An underwater vehicle hangs from a crane by two lifting eyes. The front eye has to stand clear of a plastic fairing, and this part carries it there from the aluminium bulkhead.

- Below: a flat spot face, 19 mm across, with an M8 hole in its centre that has 13 mm of full thread.
- Above: an M8 eye bolt with a 20 mm shank. Its seat must lie 38.5 mm above the floor of the spot face.
- Between them the part passes through a 19 mm hole in the fairing, on the same axis.
- Load: 625 N of pull in a snatch, up to 7° off the axis, acting about 28 mm above the eye's seat.
- Always wet, in salt or fresh water. A zinc anode sits on the bulkhead beside the part.
- 20 a year.

The post has to carry a slanting pull through one M8 thread, so I let a broad shoulder do the bending. It is turned from 316 bar, 18 mm in diameter, which leaves 0.5 mm all round in the fairing. The stud is 11 mm long, with a 6.2 mm undercut beside the shoulder so that the shoulder seats flat.

Straight pull gives 625 / 30 mm² = 21 MPa in the undercut. At 7° the side force is 76 N on a lever of about 67 mm, or 5 N m. Over the shoulder's 8.5 mm bearing radius this adds some 600 N to the stud, and the pull's share stays near 40 MPa.

That holds only with the shoulder clamped. On a loose post the stud alone would take the 5 N m, some 220 MPa in the undercut, and 316 yields at about 205 MPa. The post is a plain round with nothing for a spanner, so before the fairing goes on it is tightened to 6 N m by a screw that a nut jams in its top thread. This clamps the shoulder with about 3.7 kN, where 2.6 kN keeps it shut all round, and brings the tension in the undercut to 165 MPa at most.

The top is tapped M8 with 23 mm of thread, 3 mm more than the eye's shank, so the eye seats before its thread ends. About 12 mm of solid metal remains below the hole. Bar stock in 316 needs no coating, but in salt water it makes the aluminium round it corrode. The zinc anode guards the bulkhead as long as it is renewed in time, and the stud is set in medium thread lock, which keeps water out of its thread.

CAD program (CadQuery, mm):

```python
"""Eye post."""

import cadquery as cq

PITCH = 1.25  # ISO 261 coarse
HULL_D = 240
R = HULL_D / 2
FRONT_EYE = (315, 158)
LEAD = 0.5

EYE_SEAT = 0.5
POST_D = 18
POST_STUD = 11
POST_H = FRONT_EYE[1] - R + EYE_SEAT

STUD_D = 8
GROOVE_D = 6.2
GROOVE_W = 2.5
THREAD_D = 8
THREAD = 23  # tapped length


def make_eye_post():
    stud = (
        cq.Workplane("XY", origin=(0, 0, -POST_STUD))
        .circle(STUD_D / 2)
        .extrude(POST_STUD - GROOVE_W)
        .faces("<Z")
        .edges()
        .chamfer(LEAD)
    )
    neck = cq.Workplane("XY", origin=(0, 0, -GROOVE_W)).circle(GROOVE_D / 2).extrude(GROOVE_W)
    return (
        cq.Workplane("XY")
        .circle(POST_D / 2)
        .extrude(POST_H)
        .faces("<Z or >Z")
        .edges()
        .chamfer(LEAD)
        .union(neck)
        .union(stud)
        .faces(">Z")
        .workplane(origin=(0, 0, POST_H))
        .hole(THREAD_D - PITCH, THREAD + 3 * PITCH)
        .faces(">Z")
        .workplane(origin=(0, 0, POST_H))
        .hole(THREAD_D, THREAD)
    )


result = make_eye_post()
```
